Design the floor of a small case for gyroscopes and barometers on a drone's deck. Datum: the floor's centre and underside, y aft.

- Above: a 62 g sensor block on four soft pads, 6 x 6 mm, at x = ±9, y = −10.7 and 13.3.
- Below: four foam pads, 10 x 10 x 2 mm, at x = ±13.5, y = ±19.5, stuck to the deck.
- Cover: a tub 41 x 53 mm outside with a 1.5 mm wall and 3 mm corners, standing on the floor's edge. Inside each long wall is a groove 10.6 mm wide and 0.65 deep, deepest at z = 3.7. It must come off without tools.
- A flat ribbon, 8 x 1 mm, leaves downward at y = 20 through a bought grommet, made for a 12 x 4 mm slot in a 1.5 mm panel.

The barometers must feel still outside air, not the rotors' wash. Rain must stay out. 200 a year.

The grommet fixes the floor at 1.5 mm, and the cover fixes its outline at 41 x 53. What remains is to hold the cover and let the case breathe.

I print it in PA12, since small catches come free in powder and 200 a year won't pay for a mould. A rim 1.2 mm thick and 1.2 high locates the cover with 0.3 mm of play. In the middle of each long side the rim rises into a catch, 10 mm wide, whose top is 5.2 mm above the floor's underside. Its barb stands out 0.8 mm, crosses the play and enters the cover's groove by 0.5 mm. The barb has a long slope above for pushing on and 45° below, so a firm pull releases it.

The air hole is 4 mm and sits in the centre of the floor. It opens into the 2 mm gap over the deck, between the foam pads, where it is sheltered from wash and rain. The ribbon's slot is 12 x 4 mm at y = 20, clear of all eight pads.

CAD program (CadQuery, mm):

```python
"""Sensor base."""

import math
import cadquery as cq

CASE_WALL = 1.5
CASE_CORNER = 3
CASE_EDGE = 1.2
BASE_PLATE_T = 1.5
RIM_PLAY, RIM_T, RIM_H = 0.3, 1.2, 1.2
CATCH_W = 10
CATCH_Z = 3.7
CATCH_TOP = 5.2
CATCH_BARB = 0.5
SENSOR_CASE = (41, 53, 21)
SENSOR_VENT = 4
SENSOR_SLOT = (12, 4)
SENSOR_SLOT_Y = 20
UP = (True, True, False)


def catch(wall):
    """A barb's section in x and z, on the rim inside a cover's wall: a long lead-in above, and 45 degrees below, so that the cover pulls off again."""
    root, tip = wall - math.copysign(RIM_PLAY, wall), wall + math.copysign(CATCH_BARB, wall)
    return (
        cq.Workplane("XZ")
        .polyline([(root, CATCH_Z - RIM_PLAY - CATCH_BARB), (tip, CATCH_Z), (root, CATCH_TOP)])
        .close()
    )


def case_base(size):
    """The floor under a cover, with a rim that locates it."""
    rim = [side - 2 * (CASE_WALL + RIM_PLAY) for side in size[:2]]
    base = cq.Workplane("XY").box(size[0], size[1], BASE_PLATE_T, centered=UP).edges("|Z").fillet(CASE_CORNER)
    inside = (
        cq.Workplane("XY", origin=(0, 0, BASE_PLATE_T))
        .box(rim[0] - 2 * RIM_T, rim[1] - 2 * RIM_T, RIM_H, centered=UP)
        .edges("|Z")
        .fillet(0.5)
    )
    base = base.union(
        cq.Workplane("XY", origin=(0, 0, BASE_PLATE_T))
        .box(*rim, RIM_H, centered=UP)
        .edges("|Z")
        .fillet(CASE_CORNER - CASE_WALL)
        .cut(inside)
    )
    for side in (1, -1):
        base = base.union(
            cq.Workplane("XY", origin=(side * (rim[0] - RIM_T) / 2, 0, 0))
            .box(RIM_T, CATCH_W, CATCH_TOP, centered=UP)
        )
        base = base.union(catch(side * (size[0] / 2 - CASE_WALL)).extrude(CATCH_W / 2, both=True))
    return base


vent = cq.Workplane("XY").circle(SENSOR_VENT / 2).extrude(BASE_PLATE_T)
slot = (
    cq.Workplane("XY", origin=(0, SENSOR_SLOT_Y, 0))
    .box(*SENSOR_SLOT, BASE_PLATE_T, centered=UP)
    .edges("|Z")
    .fillet(CASE_EDGE)
)

result = case_base(SENSOR_CASE).cut(vent).cut(slot)
```
